A quarter-turn latch closes the battery hatch of our robot, and its cam needs something to pull against. Datum: the latch's spindle axis and the underside of the deck.

The wall of the battery tub, 1.5 mm aluminium, has its inner face 30.5 mm to the right of the spindle. The cam is 18 mm wide and 3 mm thick, and its tip sweeps a radius of 27 mm from along the wall to square onto it. Locked, its top face is 8.5 mm below the deck.

Turning it must draw the hatch down the last 4 mm onto its gasket, against about 30 N. If the hatch is higher than that, the cam must not turn at all, so nobody leaves it half shut. A foam seal hangs 5 mm below the deck and reaches 4 mm in from the wall. Damp, and opened daily. 200 a year.

A solid block answers both demands on the cam. Its underside guides the cam down, and its full height blocks the way when the hatch isn't seated. I saw it from 15 x 8 mm flat bar in 6061, which can be welded to the aluminium tub, and mill two features.

The lower edge facing the spindle has a ramp 7 mm wide at 30 degrees. It rises 7 x tan 30 = 4 mm, the draw that the gasket needs. Past it, the cam's tip rests on 4.5 mm of flat. The block's top is only 0.5 mm below the deck, so a cam that arrives above the ramp meets its side and stops.

At the top corner by the wall, a rebate 4.5 mm wide and 5 mm deep clears the foam seal. A length of 80 mm covers the cam's sweep. Below the rebate, a 3 mm high face remains against the wall for the weld.

CAD program (FreeCAD, mm):

```python
"""Latch keeper. Its +x face is welded to the tub's wall; the cam comes in from -x, underneath.

y points up and z runs along the wall. Origin in the middle of the bar: level with the spindle along the wall,
23 mm to the right of its axis and 4.5 mm below the underside of the deck.
"""

from math import radians, tan

import FreeCAD as App
import Part
from FreeCAD import Vector

RAMP_L, RAMP_ANGLE = 7, 30  # under the keeper: the cam's tip rides down it and draws the hatch 4 mm onto its gasket
KEEPER_W = 15
KEEPER_T = 8
KEEPER_L = 80
KEEPER_REBATE = (4.5, 5)  # for the tub's seal


x, y, (wide, deep) = KEEPER_W / 2, KEEPER_T / 2, KEEPER_REBATE
points = [(-x, RAMP_L * tan(radians(RAMP_ANGLE)) - y), (RAMP_L - x, -y), (x, -y), (x, y - deep), (x - wide, y - deep), (x - wide, y), (-x, y)]
outline = Part.makePolygon([Vector(px, py, -KEEPER_L / 2) for px, py in points + points[:1]])
keeper = Part.Face(outline).extrude(Vector(0, 0, KEEPER_L))

result = keeper
Part.show(result)
```
